- Hinge pin between a lever on a grapple's jaw and a pair of links.
- All distances are from the pin's middle, to either side.
- Lever boss: 37 to either side, with a bronze bush, bore 40 and 62 long.
- Links: bored 40, 15 thick, inner faces at 37.5. They may grow to 15.6 with rolling and paint.
- A retaining bar, 6 thick (6.4 at most), is screwed to the outside of each link. It points at the pin along the link, and its end stops 15.2 from the pin's axis. It must keep the pin from sliding and turning.
- Load: up to 55 kN from each link, along the link.
- Grease must reach the bush from one end of the pin. The nipple (G1/8, 11 mm hexagon) stands 11 high and rubble must not strike it; half the pins take a long angled one.
- 300 a year.

Each link loads the pin at 45 from the middle, against a bush that spreads the load. The bending is 55,000 × (45 − 15.5) / 6,283 = 258 MPa, so the pin is turned from quenched and tempered 42CrMo4 and ground to 39.9.

A slot near each end takes the retaining bar. It runs from 52 to 60 and has a flat floor 15 from the axis. Its 8 mm width takes link and bar at their thickest, and the flat stops the pin turning. The pin is 129 long, which leaves 4.5 beyond each slot.

The straight nipple sits in a well 20 wide and 12 deep, 1 below the pin's end. Its 8.8 tap drill runs on past the middle, where a 4 mm hole leads out to the bush. That hole points square to the links, at the neutral axis, where bending stress is least.

Only the length between the slots is induction hardened.

The part in FreeCAD (millimetres):

```python
"""Link pin. Slotted for the keepers; the nipple is sunk in one end, and the grease leaves at the neutral axis."""

import FreeCAD as App
import Part
from FreeCAD import Vector
from math import radians, tan

BORE = 40
PIN_D = BORE - 0.1
CENTRE_D = 5  # 60 degree centre hole
THROUGH_BUSH = 62
BUSH_STOP = 2
SEAL_ROOM = 5
END_PLAY = 0.5
G18 = (9.728, 0.907, 8.8)
LINK_BOSS_L = THROUGH_BUSH + BUSH_STOP + 2 * SEAL_ROOM
LINK_T = 15
LINK_IN = LINK_BOSS_L / 2 + END_PLAY
LINK_OUT = LINK_IN + LINK_T
SLOT_DEPTH = 5
LINK_PIN_END = 12
SLOT_W = 8  # takes link and keeper as rolled and painted, at their thickest
SLOT_AT = LINK_OUT - END_PLAY + SLOT_W / 2
NIPPLE_WELL, NIPPLE_WELL_L, NIPPLE_TAP_L = 20, 12, 8  # the pin is greased from its +Z end
GREASE_DRILL, GREASE_WAY = G18[2], 4  # the nipple's tap drill runs on to a link pin's middle; the cross hole there takes a back-deburring blade

CENTRE_L = CENTRE_D / 2 / tan(radians(30))


def plain_pin(length):
    pin = Part.makeCylinder(PIN_D / 2, length, Vector(0, 0, -length / 2))
    return pin.makeChamfer(2, [e for e in pin.Edges if isinstance(e.Curve, Part.Circle)])


LINK_PIN_L = 2 * (LINK_OUT + LINK_PIN_END)
LINK_NIPPLE_Y = LINK_PIN_L / 2 - NIPPLE_WELL_L
SLOT_FLOOR = BORE / 2 - SLOT_DEPTH


def blind_thread(d, depth, drill_d, drill_depth):
    """A blind hole below z = 0, ending in the point of a 140 degree drill."""
    point_l = drill_d / 2 * tan(radians(20))
    thread = Part.makeCylinder(d / 2, depth, Vector(0, 0, -depth))
    drill = Part.makeCylinder(drill_d / 2, drill_depth, Vector(0, 0, -drill_depth))
    point = Part.makeCone(0, drill_d / 2, point_l, Vector(0, 0, -drill_depth - point_l))
    return thread.multiFuse([drill, point]).removeSplitter()


part = plain_pin(LINK_PIN_L)
part = part.cut(Part.makeCone(CENTRE_D / 2, 0, CENTRE_L, Vector(0, 0, -LINK_PIN_L / 2)))
for s in (-1, 1):
    part = part.cut(Part.makeBox(BORE, BORE, SLOT_W, Vector(SLOT_FLOOR, -BORE / 2, s * SLOT_AT - SLOT_W / 2)))
part = part.cut(Part.makeCylinder(NIPPLE_WELL / 2, NIPPLE_WELL_L, Vector(0, 0, LINK_NIPPLE_Y)))
part = part.cut(blind_thread(G18[0], NIPPLE_TAP_L, GREASE_DRILL, LINK_NIPPLE_Y + GREASE_WAY).translated(Vector(0, 0, LINK_NIPPLE_Y)))
part = part.cut(Part.makeCylinder(GREASE_WAY / 2, BORE, Vector(0, 0, 0), Vector(0, 1, 0)))

result = part.removeSplitter()
Part.show(result)
```
